This yoke swings about a robot's wrist and carries the flange drive. Datum: wrist centre; y along the pitch axis, z up with the flange facing down, mm.

- Forearm's tongue: between y ±55, radius 67. The yoke pitches −40° to +147° round it. Under the neck a flat lies 51.5 from the axis.
- Pitch reducer: face at y −92, spigot 150, flange 184, twelve M8 on a 167 circle. Peak 1,250 N m.
- Cover over the pitch reducer: face at y −112, 226 across, spigot 188, eight M5 on a 213 circle.
- Far side: bearing 80 × 100 × 10 from y 71, seal 80 × 95 × 8 from y 61.
- Cross shaft at z −104: two 42 × 12 bearings from y 36 and 70. Spur gears 150 and 66 across, y 91 to 106.
- Roll reducer: face at z −146, spigot 110, four M10 at (±64, ±72). Its input meets the cross shaft by mitre gears.

It carries 115 kg, runs in grease, and is splashed. 300 a year.

Two cheeks hang round the tongue and a block joins them below, so the piece is sand-cast with a core between the cheeks. I choose ductile iron over aluminium for stiffness. The same section in aluminium would give about 2.4 times as much, and gears and bearings in both cheeks have to stay in line.

The near cheek and the boss inside the far one come to 58 mm from the middle, 3 mm clear of the tongue. A throat is cut 53.5 mm from the axis, so at −40° the block stops 2 mm short of the neck's flat.

The near cheek is a disc of 113 mm radius round the pitch reducer. The far cheek has a pocket for the two spur gears, with a flat rim for a cover. A 46 mm bore runs up from the roll reducer to the cross shaft for the mitre gears. The pitch reducer's seat is turned first; both far bores are then milled in one set-up, located by it.

CAD program (build123d, mm):

```python
"""Wrist body."""

import math
from functools import cache
from typing import NamedTuple
from build123d import *

class Screws(NamedTuple):
    """A pattern of cap screws. Across an axis, places are (y, z) for x, (x, z) for y and (x, y) for z."""

    side: str  # the side on which the heads lie, such as "+z"
    spots: list
    m: int
    length: int
    seat: float  # where the heads bear
    joint: float  # where the tapped holes begin

    @property
    def way(self):
        return -1 if self.side[0] == "+" else 1

    @property
    def tapped(self):
        return self.length - abs(self.joint - self.seat) + 2 * PITCH[self.m]

    def moved(self, du=0, dv=0, dh=0):
        return self._replace(spots=[(u + du, v + dv) for u, v in self.spots], seat=self.seat + dh, joint=self.joint + dh)


def polar(radius, angle, at=(0, 0)):
    return (at[0] + radius * math.cos(math.radians(angle)), at[1] + radius * math.sin(math.radians(angle)))


def ring(circle, count, first=0):
    return [polar(circle / 2, first + 360 * k / count) for k in range(count)]


def groups(circle, middles, count, step):
    return [polar(circle / 2, middle + step * (k - (count - 1) / 2)) for middle in middles for k in range(count)]


def grid(us, vs):
    return [(u, v) for u in us for v in vs]


def seat_for(bearing):
    return bearing[1] - (CUP_PRESS if bearing is NEEDLE else 0 if bearing in (S_BEARING, T_BEARING, HUB_BEARING) else PRESS)


RANGE = {"S": (-180, 180), "L": (-60, 76), "U": (-86, 101), "B": (-40, 147), "T": (-210, 210)}
DRAFT, STOCK, LEAD_IN, BLEND = 1.2, 4, 0.8, 6
PRESS = 0.01
CUP_PRESS = 0.02
PITCH = {3: 0.5, 4: 0.7, 5: 0.8, 6: 1, 8: 1.25, 10: 1.5, 12: 1.75, 16: 2, 20: 2.5}
TAP_DRILL = {3: 2.5, 4: 3.3, 5: 4.2, 6: 5, 8: 6.8, 10: 8.5, 12: 10.2, 16: 14, 20: 17.5}
DRILL_POINT = 140
USER_THREAD, USER_THREAD_DEPTH = 6, 10  # holes for the user's own brackets
PLUG, PLUG_PITCH, PLUG_LENGTH, PLUG_SINK = 10, 1, 8, 1.5  # grease plugs to DIN 906
GASKET_SQUEEZED = 1.25
S_BEARING = (100, 125, 13)
MODULE = 2
T_BEARING = (30, 55, 13)
NEEDLE = (20, 26, 16)  # a bearing in the forearm; this part has no seat for it
STUB_SPAN = (17, 36)
NECK_R = 56
B_FLANGE_SPAN = (-104, -92)
B_SPIGOT = 150
B_RECESS = 188
B_CASE_SCREWS = Screws("-y", ring(167, 12, 15), 8, 25, *B_FLANGE_SPAN)
CHEEK_GAP, NEAR_R, NEAR_FACE, FAR_R, FAR_INSIDE, FAR_FACE, LOBE_R = 58, 113, -112, 92, 79, 109, 52
CREST_HALF, CREST_TOP = 28, 116
BLOCK_HALF, BLOCK_SIDE, BLOCK_BOTTOM, GABLE = 76, 85, -146, 30
THROAT = 51.5
THROAT_GAP = 2
COVER_CIRCLE = 213
COVER_SCREWS = Screws("-y", ring(COVER_CIRCLE, 8, 22.5), 5, 12, NEAR_FACE - 4, NEAR_FACE)
CHEEK_TOOLING, CHEEK_TOOLING_HOLE = groups(COVER_CIRCLE, (17, 163), 2, 56), 6.6  # under the cover's rim; they clamp the casting on its turned face
HUB_BEARING = (80, 100, 10)
HUB_SEAL = (80, 95, 8)
HUB_SEAL_AT = 61
HUB_BEARING_FLOOR = 70
CROSS_BEARING = (20, 42, 12)
CROSS_BEARINGS_AT = (STUB_SPAN[1], 70)
CROSS_LIP = 39.5
CROSS_GROOVE = (44.5, 1.85)
CROSS_CLIP_AT = CROSS_BEARINGS_AT[1] + CROSS_BEARING[2]
CROSS_CORE = 32
CHEEK_FLOOR = 88
UPPER_TEETH, LOWER_TEETH = 73, 31
CROSS_DROP = MODULE * (UPPER_TEETH + LOWER_TEETH) / 2
GEAR_COVER_AT = FAR_FACE + GASKET_SQUEEZED
GEAR_COVER_SCREWS = Screws("+y", groups(170, (90,), 5, 55) + grid((-55, 55), (-86,)) + [polar(44, angle, (0, -CROSS_DROP)) for angle in (225, 315)], 5, 14, GEAR_COVER_AT + 5, FAR_FACE)
BLOCK_HOLES = grid((-48, 48), (-128,))
WRIST_PLUG_AT = (0, -CROSS_DROP - 24)
CHEEK_PLUG_AT = (-101, 0)
T_PLATE = 9
T_SPIGOT = 110
T_CHAMBER = 46
T_CASE_SCREWS = Screws("-z", grid((-64, 64), (-72, 72)), 10, 25, BLOCK_BOTTOM - T_PLATE, BLOCK_BOTTOM)


def point(axis, u, v, h):
    return Vector({"x": (h, u, v), "y": (u, h, v), "z": (u, v, h)}[axis[-1]])


def frame(axis, at=(0, 0), h=0, turn=0):
    """Where a piece goes whose own z lies along that axis, and whose own x is turned from u toward v."""
    return Location(Plane(point(axis, *at, h), point(axis, *polar(1, turn), 0), point(axis, 0, 0, -1 if axis[0] == "-" else 1)))


def filleted(corners):
    """The corner circles of a polygon of (u, v, radius), listed anticlockwise; a hollow corner's radius turns negative."""
    circles = []
    for before, (u, v, r), after in zip([corners[-1], *corners], corners, [*corners[1:], corners[0]]):
        a, b = (Vector(p[0] - u, p[1] - v).normalized() for p in (before, after))
        centre = Vector(u, v) + (a + b) * (r / abs(a.cross(b).Z))
        circles.append((centre.X, centre.Y, math.copysign(r, b.cross(a).Z)))
    return circles


def oblong(us, vs, r):
    (u0, u1), (v0, v1) = sorted(us), sorted(vs)
    return filleted([(u0, v0, r), (u1, v0, r), (u1, v1, r), (u0, v1, r)])


def belt(axis, circles, h, inset=0):
    """The outline of a belt laid anticlockwise round circles (u, v, radius); it passes inside those of negative radius."""
    circles = [(u, v, r - inset) for u, v, r in circles]
    if len(circles) == 1:
        return Wire.make_circle(circles[0][2], Plane(frame(axis[-1], circles[0][:2], h, 17)))
    normals = [math.degrees(math.atan2(b[1] - a[1], b[0] - a[0]) - math.acos((a[2] - b[2]) / math.dist(a[:2], b[:2]))) for a, b in zip(circles, [*circles[1:], circles[0]])]
    on = lambda c, angle: point(axis, *polar(c[2], angle, c), h)
    edges = []
    for circle, following, start, end in zip(circles, [*circles[1:], circles[0]], [normals[-1], *normals], normals):
        if circle[2]:
            sweep = (end - start) % 360 if circle[2] > 0 else -((start - end) % 360)
            edges.append(Edge.make_three_point_arc(on(circle, start), on(circle, start + sweep / 2), on(circle, end)))
        edges.append(Edge.make_line(on(circle, end), on(following, end)))
    return Wire(edges)


def rim(solid, axis, h):
    """The edges that lie flat at that height."""
    k = "xyz".index(axis[-1])
    return [e for e in solid.edges() if all(abs(tuple(e @ t)[k] - h) < 1e-4 for t in (0, 0.3, 1))]


def prism(axis, circles, h0, h1, draft=0, edge=0):
    """The outline drawn from h0 to h1, leaning in by the draft, with its far edge rounded."""
    if draft:
        solid = Solid.make_loft([belt(axis, circles, h0), belt(axis, circles, h1, abs(h1 - h0) * math.tan(math.radians(draft)))], ruled=True)
    else:
        solid = Solid.extrude(Face(belt(axis, circles, h0)), point(axis, 0, 0, h1 - h0))
    return solid.fillet(edge, rim(solid, axis, h1)) if edge else solid


def rod(axis, d, h0, h1, at=(0, 0)):
    return Solid.make_cylinder(d / 2, abs(h1 - h0), Plane(frame(axis[-1], at, min(h0, h1), 17)))


def block(xs, ys, zs):
    return Solid.make_box(*(abs(b - a) for a, b in (xs, ys, zs)), Plane((min(xs), min(ys), min(zs))))


def chamfered(profile):
    """A turned profile of (diameter, height) corners; a third number chamfers that corner."""
    corners = []
    for before, (d, h, *size), after in zip([profile[-1], *profile], profile, [*profile[1:], profile[0]]):
        for other in (before, after) if size else ():
            share = size[0] / math.hypot((other[0] - d) / 2, other[1] - h)
            corners.append((d + (other[0] - d) * share, h + (other[1] - h) * share))
        corners += [] if size else [(d, h)]
    return corners


def section(axis, profile, at=(0, 0)):
    """The sketch of a turned profile, in a plane through its axis."""
    return Face(Wire.make_polygon([point(axis, *polar(d / 2, 17, at), h) for d, h in chamfered(profile)]))


def spun(axis, profile, at=(0, 0), radius=0):
    """The turned profile revolved about the axis; a radius rounds the corners that lie off the axis."""
    half, centre = section(axis, profile, at), Axis(point(axis, *at, 0), point(axis, 0, 0, 1))
    if radius:
        half = half.fillet_2d(radius, [v for v in half.vertices() if (Vector(v) - centre.position).cross(centre.direction).length > 1e-6])
    return Solid.revolve(half, 360, centre)


def seat(axis, d, mouth, floor, at=(0, 0)):
    """A bored seat with a lead-in at its mouth."""
    way = math.copysign(LEAD_IN, floor - mouth)
    return spun(axis, [(0, mouth), (d + 2 * LEAD_IN, mouth), (d, mouth + way), (d, floor), (0, floor)], at)


def rods(axis, d, h0, h1, spots):
    return [rod(axis, d, h0, h1, at) for at in spots]


def threaded(side, spots, m, face, depth):
    """Blind tapped holes: the thread, two pitches of core hole and the drill's point."""
    way, core = -1 if side[0] == "+" else 1, TAP_DRILL[m]
    end, floor = face + way * depth, face + way * (depth + 2 * PITCH[m])
    tip = floor + way * core / 2 / math.tan(math.radians(DRILL_POINT / 2))
    return [spun(side, [(0, face - way * 0.5), (m, face - way * 0.5), (m, end), (core, end), (core, floor), (0, tip)], at) for at in spots]


def tapped(screws, through=None):
    if through is not None:
        return rods(screws.side, screws.m, screws.joint, through, screws.spots)
    return threaded(screws.side, screws.spots, screws.m, screws.joint, screws.tapped)


def plug_hole(depth):
    """A grease hole, down from z = 0, tapped for its plug."""
    thread, core = PLUG_SINK + PLUG_LENGTH + 3 * PLUG_PITCH, PLUG - PLUG_PITCH
    return spun("z", [(0, 3), (PLUG, 3), (PLUG, -thread), (core, -thread), (core, -depth), (0, -depth)])


def user_holes(side, spots, face):
    return threaded(side, spots, USER_THREAD, face, USER_THREAD_DEPTH)


def cut(*tools):
    add([solid for tool in tools for solid in (tool if isinstance(tool, list) else [tool])], mode=Mode.SUBTRACT)


def blend(addition, radius=BLEND):
    """Adds a cast body, with a fillet in the seam."""
    add(addition)
    fillet(edges(Select.NEW), radius)


WRIST_PLUG = frame("+x", WRIST_PLUG_AT, BLOCK_HALF)
CHEEK_PLUG = frame("+x", CHEEK_PLUG_AT, NEAR_R)


def far_outline(inset=0):
    return [(0, 0, FAR_R - inset), (0, -CROSS_DROP, LOBE_R - inset)]


def gear_pocket():
    return [(0, 0, MODULE * (UPPER_TEETH + 5) / 2), (0, -CROSS_DROP, MODULE * (LOWER_TEETH + 5) / 2)]


@cache
def yoke_skin():
    near = [(0, 0, NEAR_R - 2), (-BLOCK_HALF - 38, -118, -40), (-BLOCK_HALF + 10, -135, 8), (BLOCK_HALF - 10, -135, 8), (BLOCK_HALF + 38, -118, -40)]
    apex = -(NECK_R + 3) / math.cos(math.radians(GABLE))
    eave = apex - BLOCK_HALF * math.tan(math.radians(GABLE))
    gable = filleted([(-BLOCK_HALF, BLOCK_BOTTOM - STOCK, 3), (BLOCK_HALF, BLOCK_BOTTOM - STOCK, 3), (BLOCK_HALF, eave, 6), (0, apex - 1, 40), (-BLOCK_HALF, eave, 6)])
    throat = Rot(0, RANGE["B"][0], 0) * block((-2 * NEAR_R, 0), (-CHEEK_GAP, CHEEK_GAP), (-THROAT - THROAT_GAP, 0))
    with BuildPart() as skin:
        add(prism("y", gable, -BLOCK_SIDE, BLOCK_SIDE))
        blend(prism("y", [(0, 0, NEAR_R + 1)], -CHEEK_GAP, NEAR_FACE - STOCK, DRAFT))
        cut(throat)
        add(prism("y", oblong((-CREST_HALF, CREST_HALF), (NEAR_R - 20, CREST_TOP + 1), 4), -CHEEK_GAP, NEAR_FACE - STOCK, DRAFT))
        add(prism("y", near, -CHEEK_GAP - 1, -BLOCK_SIDE + 1))
        add(prism("y", far_outline(-1), FAR_INSIDE, FAR_FACE + STOCK, DRAFT))
        add(prism("y", [(0, 0, 61), (0, -100, 68)], FAR_INSIDE + 2, CHEEK_GAP, 0, 3) & block((-80, 80), (0, 100), (-130, 80)))
    return skin.part


@cache
def yoke_room():
    near = [(0, NEAR_FACE - 20), (B_RECESS - 7, NEAR_FACE - 20), (B_RECESS - 9, B_FLANGE_SPAN[1] - STOCK), (B_SPIGOT - 7, B_FLANGE_SPAN[1] - STOCK), (B_SPIGOT - 9, -CHEEK_GAP + 1), (0, -CHEEK_GAP + 1)]
    cross = (0, -CROSS_DROP)
    chamber = spun("y", [(0, -52), (CROSS_LIP + 2, -52), (CROSS_LIP + 2, 20), (CROSS_CORE, 26), (CROSS_CORE, CHEEK_FLOOR + 4), (0, CHEEK_FLOOR + 4)], cross, 3).fuse(rod("z", T_CHAMBER - 8, BLOCK_BOTTOM - 20, -CROSS_DROP))
    return [spun("y", near), chamber, rod("y", HUB_SEAL[1] - 10, CHEEK_GAP - 1, CHEEK_FLOOR + 1), prism("y", [(u, v, r - 2) for u, v, r in gear_pocket()], FAR_FACE + 10, CHEEK_FLOOR, 1.5, 2)]


cross = (0, -CROSS_DROP)
with BuildPart() as yoke:
    add(yoke_skin())
    cut(yoke_room())
    cut(block((-130, 130), (NEAR_FACE - 10, NEAR_FACE), (-170, 130)), block((-130, 130), (FAR_FACE, FAR_FACE + 10), (-170, 130)), block((-130, 130), (-BLOCK_SIDE - 1, BLOCK_SIDE + 1), (-170, BLOCK_BOTTOM)))
    cut(seat("y", B_RECESS, NEAR_FACE, B_FLANGE_SPAN[1]), seat("y", B_SPIGOT, B_FLANGE_SPAN[1], -CHEEK_GAP + 1), tapped(B_CASE_SCREWS), tapped(COVER_SCREWS))
    cut(prism("y", gear_pocket(), FAR_FACE, CHEEK_FLOOR), seat("y", seat_for(HUB_BEARING), CHEEK_FLOOR, HUB_BEARING_FLOOR), seat("y", HUB_SEAL[1], HUB_BEARING_FLOOR, HUB_SEAL_AT), tapped(GEAR_COVER_SCREWS))
    cut(seat("y", seat_for(CROSS_BEARING), CHEEK_FLOOR, CROSS_BEARINGS_AT[0], cross), rod("y", CROSS_LIP, STUB_SPAN[0], CHEEK_FLOOR, cross), rod("y", CROSS_GROOVE[0], CROSS_CLIP_AT, CROSS_CLIP_AT + CROSS_GROOVE[1], cross))
    cut(seat("z", T_SPIGOT, BLOCK_BOTTOM, BLOCK_BOTTOM + 5), rod("z", T_CHAMBER, BLOCK_BOTTOM, -CROSS_DROP), tapped(T_CASE_SCREWS))
    cut(WRIST_PLUG * plug_hole(BLOCK_HALF - 10), CHEEK_PLUG * plug_hole(NEAR_R - B_RECESS / 2 + 1), rods("y", CHEEK_TOOLING_HOLE, NEAR_FACE, -CHEEK_GAP, CHEEK_TOOLING))
    cut(user_holes("-y", BLOCK_HOLES, -BLOCK_SIDE))

result = yoke.part
```
